Joins the cage bars at one end of an induction motor's rotor.

- Datum: end face of the rotor core, on the rotor axis.
- Bars: 22 of copper, 5 mm, at 33.4 mm radius, evenly spaced, to be brazed in.
- The sleeve inside the ring is up to 55 mm in diameter and must not be touched.
- The next part on the sleeve begins 11 mm from the datum.
- The finished rotor is pushed through a 75 mm stator bore.
- Speed up to 18,000 rpm; the ring carries the cage current and runs warm.
- Two per motor, 800 a year.

Speed and brazing heat choose the metal. At 32.5 mm mean radius the ring runs at 61 m/s, so its mean hoop stress is 8,900 × 61² = 33 MPa. Across a bar hole only 39 of its 90 mm² remain. If the braze there carried nothing, the stress would be 76 MPa, which plain copper softened by brazing would not hold. CuCr1Zr keeps more of its strength and still conducts well.

I turn the ring from tube and part it off 10 mm thick, 1 mm short of the next part. The outside is 74 mm, to pass the stator bore, and the 56 mm bore clears the sleeve by 0.5 mm all round. The 22 holes are drilled 5.1 mm, which leaves 0.05 mm round each bar for the braze to creep into.

CAD program (build123d, mm):

```python
"""End ring."""

from math import cos, radians, sin
from build123d import *

def polar(r, *angles):
    return [(r * cos(radians(a)), r * sin(radians(a))) for a in angles]


CENTRE = [(0, 0)]
STATOR_BORE = 75
BARS = 22
END_RING = 10
ROTOR_BORE = 52
BAR_HOLE = 5.1
BAR_PLACES = polar(33.4, *[360 * k / BARS for k in range(BARS)])
CUT = Mode.SUBTRACT


def boss(d, z0, z1, at=CENTRE, mode=Mode.ADD):
    with Locations(*[(x, y, (z0 + z1) / 2) for x, y in at]):
        Cylinder(d / 2, abs(z1 - z0), mode=mode)


def bore(d, z0, z1, at=CENTRE):
    boss(d, z0, z1, at, CUT)


def ring_of(bore_d, outside, length):
    with BuildPart() as ring:
        boss(outside, 0, length)
        bore(bore_d, 0, length)
    return ring.part


with BuildPart() as ring:
    add(ring_of(ROTOR_BORE + 4, STATOR_BORE - 1, END_RING))
    bore(BAR_HOLE, 0, END_RING, BAR_PLACES)

result = ring.part
```
